Each phase of a tap changer clamps its contacts to a 108 mm glass-epoxy shaft between this part in front and a resin frame behind; x points forward from the shaft's axis, y across, z up from tap level. The frame's ears end at x=−2, with four M8 clamp screws at y=±68, z=0 and 70; a 10 mm dowel, pressed into this part, enters a hole in the shaft at z=35; a contact carrier bolts on at x=66 (two M8, y=0, z=0 and 70), a lever bridge at z=92 (two M8, x=54, y=±38), and a lead support at y=−78 (M6, x=15, z=49) hooks over an edge at x=24. Contact springs push back with 182 N at z=0 and 91 N at z=154.5, a cam with 170 N at z=108, switching takes about 9 Nm a phase, the oil reaches 90 °C, and the yearly need is 900.

The carrier, the bridge and the clamp all need flat seats around one half bore, and that shape can stay the same over the whole height. So the saddle is an extruded 6061 section, sawn to 147 mm, drilled, tapped and black anodised. At 900 a year that is 132 m of profile, and only holes are left to machine.

The half bore starts at x = 2 mm. The frame ends at −2 mm, so a gap of 4 mm remains and the four screws really grip the tube. The ears are 22 mm thick.

Friction alone could slip and shift the switching angle. The dowel fixes it: 9 Nm / 0.054 m = 167 N, about 2 MPa of shear in a 10 mm pin. The front wall is 12 mm at its thinnest, enough for the dowel and the carrier's M8 threads. The sawn top is the bridge's seat, with two M8 threads 17 mm deep in the corners, where the section is thickest.

The part in OpenSCAD (millimetres):

```openscad
// Saddle.

$fn = 96;

eps = 0.01;
PITCH = [[6, 1], [8, 1.25]];
CORE = [[6, 5], [8, 6.8]];
SHAFT_D = 108;
SADDLE_X = 66;
EAR_X = 24;
CLAMP_Y = 68;
CLAMP_ZS = [0, 70];
DOWEL_Z = 35;
CHEEK_OUT = 54;
BRIDGE_Z = 92;
BRIDGE_BOLTS = [[54, -38], [54, 38]];
EAR_Y = CLAMP_Y + 10;
SUPPORT_BOLT_X = 15;
SUPPORT_Z = 49;
BACK_X = 2;
BOTTOM_Z = -55;
CORNER_R = 2;

// A place whose z points away from the axis and whose x points down.
module radial(r, z = 0) {
    translate([r, 0, z]) rotate([0, 90, 0]) children();
}

module drilled(d, depth) {
    translate([0, 0, -depth]) cylinder(d = d, h = depth + eps);
}

// Blind threads, drilled three pitches deeper.
module tapped(d, depth) {
    r = lookup(d, CORE) / 2;
    deep = depth + 3 * lookup(d, PITCH);
    rotate_extrude()
        polygon([
            [0, eps], [d / 2, eps], [d / 2, -depth],
            [r, -depth], [r, -deep], [0, -deep - 0.6 * r]
        ]);
}

// The corners are rounded, except the two at the flat back.
module outline() {
    half = [[BACK_X - 10, EAR_Y], [EAR_X, EAR_Y], [EAR_X, 58], [SADDLE_X, CHEEK_OUT]];
    intersection() {
        offset(r = -CORNER_R) offset(r = 2 * CORNER_R) offset(delta = -CORNER_R)
            polygon(concat(half, [for (i = [3:-1:0]) [half[i][0], -half[i][1]]]));
        translate([BACK_X, -100]) square(200);
    }
}

difference() {
    translate([0, 0, BOTTOM_Z]) linear_extrude(BRIDGE_Z - BOTTOM_Z) outline();

    translate([0, 0, BOTTOM_Z - eps])
        cylinder(d = SHAFT_D, h = BRIDGE_Z - BOTTOM_Z + 2 * eps, $fn = 256);

    // Clamp bolts
    for (side = [-1, 1], z = CLAMP_ZS)
        translate([0, side * CLAMP_Y, 0]) radial(EAR_X, z) drilled(9, EAR_X);

    for (z = CLAMP_ZS)
        radial(SADDLE_X, z) drilled(8, 14);
    radial(SADDLE_X, DOWEL_Z) drilled(10, 14);

    for (p = BRIDGE_BOLTS)
        translate([p[0], p[1], BRIDGE_Z]) tapped(8, 17);

    // Support bolt
    translate([SUPPORT_BOLT_X, -EAR_Y, SUPPORT_Z]) rotate([90, 0, 0]) tapped(6, 12);
}
```
